At the front of a cleaner, this small piece presses tape, 3.4 mm wide, on the face of a fibre ferrule. Distances are in mm behind the tip's mouth. The ferrule face comes in to 1.0 and may be flat or tilted 8° either way; its two 0.7 mm guide pins, 4.6 apart, reach up to 3.3 further. A plunger pushes the head with up to 6 N through a round seat of 0.5 radius, whose bottom is at 2.6 at rest; its finger is 1.5 wide, with a 0.8 waist between 5.4 and 7.5. The tip's duct is 3.1 × 3.5, and widens behind a step at 5.6 to a groove of 2.5 × 5.2. With no plug present the head must stand square, just inside the mouth, and stay on the plunger. 100,000 a year are wanted.

Tape slides over this face under load, so it is moulded in acetal with a polished pad and rounded edges. The mould's parting steps round the pad, to keep flash off its face.

The pins leave 3.9 mm between them. The pad is 3.4 mm wide, as wide as the tape, and clears each pin by 0.25 mm. Behind it, a ridge of 0.4 mm radius rocks in the plunger's seat, so the pad lies flat on a tilted face.

Two legs run back beside the plunger's finger and clip into its waist, which keeps the head on. Hooks on their outer sides bear on the tip's step at rest and set the head square. When a plug pushes it back, they leave the step and it can tilt.

The legs thin to 0.8 mm at their ends. At 8° those ends swing 4.6 × sin 8° = 0.64 mm, and with half their thickness need 1.04 of the groove's 1.25 mm.

CAD program (OpenSCAD, mm):

```openscad
/* Head. Presses the tape on the ferrule between the guide pins, and rocks on its ridge to lie flat on a face of 8 degrees.
Its legs clip into the plunger's waist; at rest their hooks bear in the tip and set it square.
x runs forward along the cleaner, with the tip's mouth at x = TIP_END; z runs across the tape's width */

$fn = 96;
eps = 0.01;

PLAY = 0.1;
TIP_END = 198.3;
FERRULE_PROUD = 1;
PIN_L = 3.3;
HEAD_FACE = TIP_END - 0.2;
HEAD_W = 3.4;
PAD_L = 1.3;
PAD_T = 2.2;
LEG_T = 1.2;
TAIL_T = 0.8;
HOOK_L = 1.2;
RIDGE_R = 0.4;
PIN_FLOOR = TIP_END - FERRULE_PROUD - PIN_L - 0.3;
HEAD_STOP = PIN_FLOOR - 1;
ROCK = HEAD_FACE - 2;
FINGER_W = 1.5;
WAIST_W = 0.8;
PASSAGE = 2.6;

gap = FINGER_W / 2 + PLAY;
tail = HEAD_STOP - HOOK_L;
pad = HEAD_FACE - PAD_L;

module taper() {
    linear_extrude(2 * PASSAGE, center = true)
        polygon([
            [tail - eps, -TAIL_T / 2], [tail, -TAIL_T / 2], [pad, -LEG_T / 2], [pad + 2 * eps, -LEG_T / 2],
            [pad + 2 * eps, LEG_T / 2], [pad, LEG_T / 2], [tail, TAIL_T / 2], [tail - eps, TAIL_T / 2]
        ]);
}

module leg() {
    intersection() {
        rotate([90, 0, 0])
            linear_extrude(2 * LEG_T, center = true)
                polygon([
                    [pad + eps, gap], [pad + eps, HEAD_W / 2], [HEAD_STOP, HEAD_W / 2],
                    [HEAD_STOP, PASSAGE - PLAY], [tail, PASSAGE - PLAY], [tail, gap],
                    [HEAD_STOP - 0.3, WAIST_W / 2 + PLAY / 2], [HEAD_STOP, WAIST_W / 2 + PLAY / 2], [HEAD_STOP, gap]
                ]);
        taper();
    }
}

module ridge() {
    linear_extrude(HEAD_W, center = true)
        hull()
            for (x = [0, 1.2])
                translate([ROCK + x, 0])
                    circle(RIDGE_R);
}

// lead-ins for the guide pins
module lead_in() {
    run = eps * 0.4 / PLAY;
    rotate([90, 0, 0])
        linear_extrude(2 * PAD_T, center = true)
            polygon([
                [HEAD_FACE - 0.4 - run, HEAD_W / 2 + eps],
                [HEAD_FACE + run, HEAD_W / 2 - PLAY - eps],
                [HEAD_FACE + run, HEAD_W / 2 + eps]
            ]);
}

difference() {
    union() {
        translate([HEAD_FACE - PAD_L / 2, 0, 0])
            linear_extrude(HEAD_W, center = true)
                offset(r = 0.3)
                    offset(delta = -0.3)
                        square([PAD_L, PAD_T], center = true);
        ridge();
        leg();
        mirror([0, 0, 1]) leg();
    }
    lead_in();
    mirror([0, 0, 1]) lead_in();
}
```
